- Joins the front block to the motor plate of a press actuator, around its gear coupling. 300 a year.
- Datum: block's rear face, z rearward; angles counter-clockwise from the top, seen from the rear.
- Block: 66 H7 recess, 2.5 deep; a 3 mm dowel stands 4 out of its floor at radius 30.5, 90°.
- Plate: flat face at z = 56. Ring gear, 57.98 diameter, starts at z = 49 and must be centred here.
- Four M10 bolts, on a 61 square outside the housing, clamp it with 40 kN.
- A 4 x 10 stop pin at radius 25, 190.4°, has its tip at z = 10, 2 proud; it takes 640 N sideways.
- A stop collar sweeps radius 26.2 up to z = 11.5. A 10 mm tappet at radius 25.25, 0°, reaches z = 6.5.
- Behind z = 13 a 40 mm tube turns, wobbling under 0.5.
- M6 grease nipple, thread 5.5, at 90°, z = 40.

The housing is a spacer under 40 kN that must also line up two assemblies, so I turn it from C45. The outside is one plain diameter, 65.96, which enters the block's recess and stays 5 mm clear of the bolts. At the rear a 58 mm bore pilots the ring gear over 7 mm. The end face there is the smallest, about 620 mm² after chamfers, so it carries about 65 MPa.

An inner wall from z = 12 to 24 holds the stop pin in a blind hole 8 deep. Its 42 mm bore lets the wobbling tube through. In front, the 56 mm bore clears the collar by 1.8 mm, but not the tappet, so an 11 mm scallop runs to z = 7.5 and leaves 2.2 mm of wall. Behind, the bore is 52, which leaves 7 mm of wall: 1 for the nipple's flat seat and 6 for its 5.5 mm thread. The dowel's hole is 3.1: it clocks the stop pin without fighting the recess for centring.

The part in CadQuery (millimetres):

```python
"""Middle housing. It carries the rear stop pin, and so a dowel clocks it to the block."""

from math import asin, cos, degrees, radians, sin
import cadquery as cq

TAP_DRILL = {2.5: 2.05, 3: 2.5, 4: 3.3, 5: 4.2, 6: 5, 8: 6.8, 10: 8.5, 12: 10.5, 16: 14.5, 24: 22}
EDGE, LEAD_IN, MOUTH = 0.3, 0.5, 0.2  # chamfers: broken edge, start of a fit, mouth of a small hole
PLAY = 0.04
PIN_PRESS = 0.02
DOWEL_L = 8
DOWEL_HOLE = 3.1
NIPPLE = 6
NIPPLE_L = 5.5
NIPPLE_ROOM_D = 12
OVERTRAVEL = 6
BLOCK_L = 48
MIDDLE_L = 56
X_PLATE = BLOCK_L + MIDDLE_L
CAVITY_D, X_CAVITY = 56, 42
SERVICE_ANGLE = 90
DOG_GAP, DOG_PIN, DOG_PIN_L, DOG_PROUD, DOG_R = 0.5, 4, 10, 2, 25
COLLAR_T = 5
LUG_W = 5
LUG_SEAT_R = 2.5
LUG_ANGLE = degrees(asin((LUG_W / 2 + LUG_SEAT_R) / DOG_R))
DOG_ANGLE = LUG_ANGLE - degrees((LUG_SEAT_R - DOG_PIN / 2) / DOG_R)
X_COLLAR = X_CAVITY + DOG_GAP + OVERTRAVEL
X_REAR_DOG = X_COLLAR + COLLAR_T + OVERTRAVEL + DOG_GAP
TAPPET_CIRCLE = 50.5
TAPPET_ROOM_D, TAPPET_ROOM_L = 11, 10  # a scallop that lets the tappet pass, in the walls of block and middle housing
RING_D = 58
RING_L = 17
RING_POCKET = 10
X_RING = X_PLATE + RING_POCKET - RING_L
MIDDLE_D = 66  # its flanks lie behind the tie bolts
MIDDLE_SPIGOT_L, MIDDLE_BORE, MIDDLE_WALL_BORE, MIDDLE_WALL_L = 2.5, 52, 42, 12
MIDDLE_DOWEL_ANGLE, X_GEAR_NIPPLE, NIPPLE_PAD_DEPTH = 90, 88, 1  # the nipple lies on the same side as the dowel


def around(circle, count, start=0):
    """Points evenly spaced on a pitch circle."""
    return [(circle / 2 * cos(radians(start + k * 360 / count)), circle / 2 * sin(radians(start + k * 360 / count))) for k in range(count)]


def turned(corners):
    """A turned piece about Z, from the corners (diameter, z) of its half section."""
    return cq.Workplane("XZ").polyline([(d / 2, z) for d, z in corners]).close().revolve(360, (0, 0, 0), (0, 1, 0))


def hole_tool(*steps):
    """What a drill takes out below z = 0: corners (diameter, depth), ending in the drill's point."""
    d, depth = steps[-1]
    return turned([*((a, -b) for a, b in steps), (0, -depth - 0.3 * d), (0, 0)]).val()


def reamed(d, depth):
    return hole_tool((d + 2 * MOUTH, 0), (d, MOUTH), (d, depth), (round(d, 1) - 0.2, depth), (round(d, 1) - 0.2, depth + 1))


def nipple_hole(sunk, thread_l, depth):
    return hole_tool((NIPPLE_ROOM_D, 0), (NIPPLE_ROOM_D, sunk), (NIPPLE, sunk), (NIPPLE, sunk + thread_l), (TAP_DRILL[NIPPLE], sunk + thread_l), (TAP_DRILL[NIPPLE], depth))


def front(x, y, z):
    """Turns a hole tool round, to enter a face at z that looks toward -z."""
    return cq.Location((x, y, z), (180, 0, 0))


def radial(angle, r, z):
    """Where a hole tool enters a piece from its side."""
    out = (cos(radians(angle)), sin(radians(angle)), 0)
    return cq.Location(cq.Plane(origin=(r * out[0], r * out[1], z), xDir=(0, 0, 1), normal=out))


REAR_DOG_AT = around(2 * DOG_R, 1, 180 + DOG_ANGLE)[0]
MIDDLE_DOWEL_AT = around((MIDDLE_D + CAVITY_D) / 2, 1, MIDDLE_DOWEL_ANGLE)[0]
TAPPET_AT = (TAPPET_CIRCLE / 2, 0)
NIPPLE_THREAD_L = NIPPLE_L + 2
RING_PILOT, MIDDLE_WALL, MIDDLE_NIPPLE = X_RING - BLOCK_L - 0.5, X_REAR_DOG - BLOCK_L, X_GEAR_NIPPLE - BLOCK_L
WALL_END = MIDDLE_WALL + MIDDLE_WALL_L
MIDDLE_OUTSIDE = [(MIDDLE_D - PLAY, -MIDDLE_SPIGOT_L), (MIDDLE_D - PLAY, MIDDLE_L)]
MIDDLE_INSIDE = [(CAVITY_D, -MIDDLE_SPIGOT_L), (CAVITY_D, MIDDLE_WALL), (MIDDLE_WALL_BORE, MIDDLE_WALL), (MIDDLE_WALL_BORE, WALL_END),
                 (MIDDLE_BORE, WALL_END), (MIDDLE_BORE, RING_PILOT), (RING_D, RING_PILOT), (RING_D, MIDDLE_L)]

housing = turned([*MIDDLE_OUTSIDE, *reversed(MIDDLE_INSIDE)])
# both ends of the wall's bore, then the end faces
housing = housing.edges(cq.selectors.RadiusNthSelector(0)).chamfer(EDGE)
housing = housing.faces("<Z").edges().chamfer(EDGE)
housing = housing.faces(">Z").edges(cq.selectors.RadiusNthSelector(-1)).chamfer(EDGE)
housing = housing.faces(">Z").edges(cq.selectors.RadiusNthSelector(0)).chamfer(LEAD_IN)
# corner between the wall and the rear bore
housing = (
    housing.edges("%CIRCLE")
    .filter(lambda e: abs(e.radius() - MIDDLE_BORE / 2) < 0.01 and abs(e.Center().z - WALL_END) < 0.01)
    .fillet(0.8)
)

tappet_room = cq.Workplane("XY", origin=(*TAPPET_AT, -MIDDLE_SPIGOT_L)).circle(TAPPET_ROOM_D / 2).extrude(TAPPET_ROOM_L)

result = (
    housing.cut(tappet_room)
    .cut(reamed(DOG_PIN - PIN_PRESS, DOG_PIN_L - DOG_PROUD).moved(front(*REAR_DOG_AT, MIDDLE_WALL)))
    .cut(reamed(DOWEL_HOLE, DOWEL_L / 2 + 1).moved(front(*MIDDLE_DOWEL_AT, -MIDDLE_SPIGOT_L)))
    .cut(nipple_hole(NIPPLE_PAD_DEPTH, NIPPLE_THREAD_L, NIPPLE_THREAD_L + 2).moved(radial(SERVICE_ANGLE, MIDDLE_D / 2, MIDDLE_NIPPLE)))
)
```
